Foot for a camera post on a work table, fixed under the table top. Origin at the middle of one table edge; x points inward, y along the edge.

The post is a 40 x 40 mm aluminium profile centred at x = 20, y = 0. It passes through a notch in the top, 42 mm wide and 41 mm deep, and ends level with the top's underside. Its end has an M8 thread in the centre and two 5 mm pins, 3 mm proud, at (5, -15) and (35, 15).

Requirements:
- carry the post upright and keep it from turning, as the camera's aim depends on it
- survive a 50 N pull in any direction, 935 mm above the underside
- fix to the top, which is 35 mm MDF
- stay clear of a frame tube that starts at x = 155
- 100 a year, indoors

The pull gives 50 x 0.935 = 47 N m, and MDF is the weak partner. So the plate is wide: 140 x 120 mm, with four 5.5 mm holes for 4.8 mm tapping screws, 100 mm apart one way and 90 mm the other. In the worst direction, with the plate taken as rigid, a screw is then pulled with about 220 N. Its hold in the MDF should be tested.

Steel S235, 6.35 mm thick, carries the moment from the post to those screws. Beside the post the full width gives 47,000 / (120 x 6.35² / 6) = 58 MPa, about a quarter of yield.

One M8 screw from below draws the post onto the plate. A single screw would let it turn, so a round hole of 5.02 mm and a slot take the pins. The pins stand 42.4 mm apart, and would go into two round holes only if post and plate agreed on that within 0.02 mm, while drilling can stray by 0.1 mm. So the seat at (35, 15) is a slot 5.02 mm wide and 5.5 mm long, pointing at the other pin. It leaves its pin 0.25 mm either way along that line, and still keeps the post from turning. The outline is a plain flat shape, which laser cutting makes without tooling. The holes are drilled, one pin's seat is reamed and the other's slot milled, then the plate is deburred and powder coated with those seats masked. It ends 15 mm short of the frame tube.

The model, in FreeCAD:

```python
"""Post plate. z points up from its underside; its upper face bears on the table top."""

import FreeCAD as App
import Part
from FreeCAD import Vector

APRON_HOLE = 5.5
POST = 40
POST_PORT = 15
POST_DOWEL_D = 5
POST_DOWELS = [(-POST_PORT, -POST_PORT), (POST_PORT, POST_PORT)]
POST_SLOT_L = 5.5  # the second pin's seat is a slot, as the pins' spacing scatters
POST_PLATE = (140, 120)
POST_PLATE_T = 6.35
POST_PLATE_SCREWS = [(x, y) for x in (25, 125) for y in (-45, 45)]
CLEAR = {2: 2.2, 2.5: 2.9, 3: 3.4, 4: 4.5, 8: 9}  # clearance holes
SLIP = 0.02  # play of the post's pins in their holes


def bored(shape, points, d, depth):
    return shape.cut([Part.makeCylinder(d / 2, depth, Vector(x, y, 0)) for x, y in points])


def slot(length, width, depth):
    r = width / 2
    h = length / 2 - r
    outline = Part.Wire([
        Part.LineSegment(Vector(-h, -r, 0), Vector(h, -r, 0)).toShape(),
        Part.Arc(Vector(h, -r, 0), Vector(h + r, 0, 0), Vector(h, r, 0)).toShape(),
        Part.LineSegment(Vector(h, r, 0), Vector(-h, r, 0)).toShape(),
        Part.Arc(Vector(-h, r, 0), Vector(-h - r, 0, 0), Vector(-h, -r, 0)).toShape(),
    ])
    return Part.Face(outline).extrude(Vector(0, 0, depth))


part = Part.makeBox(POST_PLATE[0], POST_PLATE[1], POST_PLATE_T, Vector(0, -POST_PLATE[1] / 2, 0))
part = part.makeFillet(8, [e for e in part.Edges if e.BoundBox.ZLength > POST_PLATE_T / 2])
part = bored(part, [(POST / 2, 0)], CLEAR[8], POST_PLATE_T)
part = bored(part, [(POST / 2 + x, y) for x, y in POST_DOWELS[:1]], POST_DOWEL_D + SLIP, POST_PLATE_T)
for x, y in POST_DOWELS[1:]:
    seat = slot(POST_SLOT_L, POST_DOWEL_D + SLIP, POST_PLATE_T)
    seat.Placement = App.Placement(
        Vector(POST / 2 + x, y, 0), App.Rotation(Vector(0, 0, 1), 45)  # points at the first pin
    )
    part = part.cut(seat)
part = bored(part, POST_PLATE_SCREWS, APRON_HOLE, POST_PLATE_T)

result = part
Part.show(result)
```
